A light mast, 2.6 m long, stands on the 10 mm aluminium deck of a beach crawler, and must lift off by hand. A 30 mm frame tube runs fore and aft under the deck, centred below the mast. The mast's lower end is a plastic sleeve with a 33 mm bore, 150 mm long and 45 mm outside at the bottom, which has to rest 86 mm above the deck. The sleeve has a notch in its lower edge, 6.4 mm wide and 9 mm high, so that the mast can be set one way only. Four wire stays pull the mast down with 1.9 kN in all, and breaking waves add about 160 N sideways at the foot. One person must be able to let go of the mast while the stays are hooked on. Salt water and sand are always present. Ten a year.

The mast has to drop on and stay upright by itself, which a long spigot does. It is 150 mm long and 32.75 mm across, so the sleeve slides on with 0.25 mm of play, and its tapered nose helps to find the bore.

The whole foot is turned from one 6061-T6 bar, which makes the spigot square to its base. A 45 mm column carries the sleeve at 86 mm above the deck, and its shoulder takes the stays' 1.9 kN.

The base flange is 98 mm across and 16 mm thick, with four M8 threads on a 76 mm circle. The screws come up through the deck, so no heads stand on top. The threads lie at 45 degrees to the frame tube, which leaves 5 mm between it and the 13 mm screw heads. A blind 6 mm hole in the spigot's side, just above the shoulder, takes a pressed pin for the sleeve's notch.

CAD program (build123d, mm):

```python
"""Mast foot."""

import math
from build123d import *

LEAD = 0.5  # chamfer on the outer edges of flange and column
DOWEL_L = 20
FRAME_Z = 227
RAIL_D = 30
NOSE = (3, 8)  # taper of the spigot's tip: on the radius, along the axis
DECK_T = 10
DECK_Z = FRAME_Z + RAIL_D / 2 + DECK_T
MAST_FOOT_Z = 350
MAST_D = (44, 29)
FOOT_FLANGE, FOOT_PCD, FOOT_SPIGOT = (98, 16), 76, 150
HEEL_BORE = 33
HEEL_T = 12
FOOT_PIN = 6
FOOT_PIN_Z = 4.5


def polar(radius, angle, centre=(0, 0)):
    return centre[0] + radius * math.cos(math.radians(angle)), centre[1] + radius * math.sin(math.radians(angle))


def bolt_circle(pcd, count, start=0, centre=(0, 0)):
    return [polar(pcd / 2, start + 360 * k / count, centre) for k in range(count)]


def facing(point, way):
    return Plane(point, z_dir=way).location


def half_section(outside, inside=None, lead=LEAD, tapers=None):
    """The section of a turned piece. Each side reads z, diameter, z, diameter, ..., z; outer corners are chamfered.
    tapers gives the corners at some z a lead-in of their own: (on the radius, along the axis)."""
    def steps(row):
        return [(row[k] / 2, row[k + j]) for k in range(1, len(row), 2) for j in (-1, 1)]

    corners = [Vector(p) for p in steps(outside) + steps(inside or (outside[0], 0, outside[-1]))[::-1]]
    points = []
    for before, here, after in zip(corners[-1:] + corners, corners, corners[1:] + corners[:1]):
        come, go = (here - before).normalized(), (after - here).normalized()
        taper = (tapers or {}).get(here.Y, (lead, lead))
        back, on = taper if come.X else taper[::-1]
        points += [here - come * back, here + go * on] if lead and here.X and come.cross(go).Z > 0 else [here]
    with BuildSketch(Plane.XZ) as sketch:
        Polygon(*points, align=None)
    return sketch.sketch


class BlindHole(BasePartObject):
    """A flat-bottomed hole, down from its location."""

    def __init__(self, d, depth):
        super().__init__(Solid.make_cylinder(d / 2, depth, Plane.XY.offset(-depth)), mode=Mode.SUBTRACT)


FOOT_SEAT, FOOT_D = MAST_FOOT_Z - HEEL_T - DECK_Z, MAST_D[0] + 1
FOOT_PIN_SEAT = facing((-MAST_D[0] / 2, 0, FOOT_SEAT + FOOT_PIN_Z), (-1, 0, 0))

(flange_d, flange_t), tip = FOOT_FLANGE, FOOT_SEAT + FOOT_SPIGOT
with BuildPart() as foot:
    revolve(half_section((0, flange_d, flange_t, FOOT_D, FOOT_SEAT, HEEL_BORE - 0.25, tip), tapers={tip: NOSE}), Axis.Z)
    with Locations(bolt_circle(FOOT_PCD, 4, 45)):
        Hole(8 / 2)
    with Locations(FOOT_PIN_SEAT):
        BlindHole(FOOT_PIN, DOWEL_L + 1)

result = foot.part
```
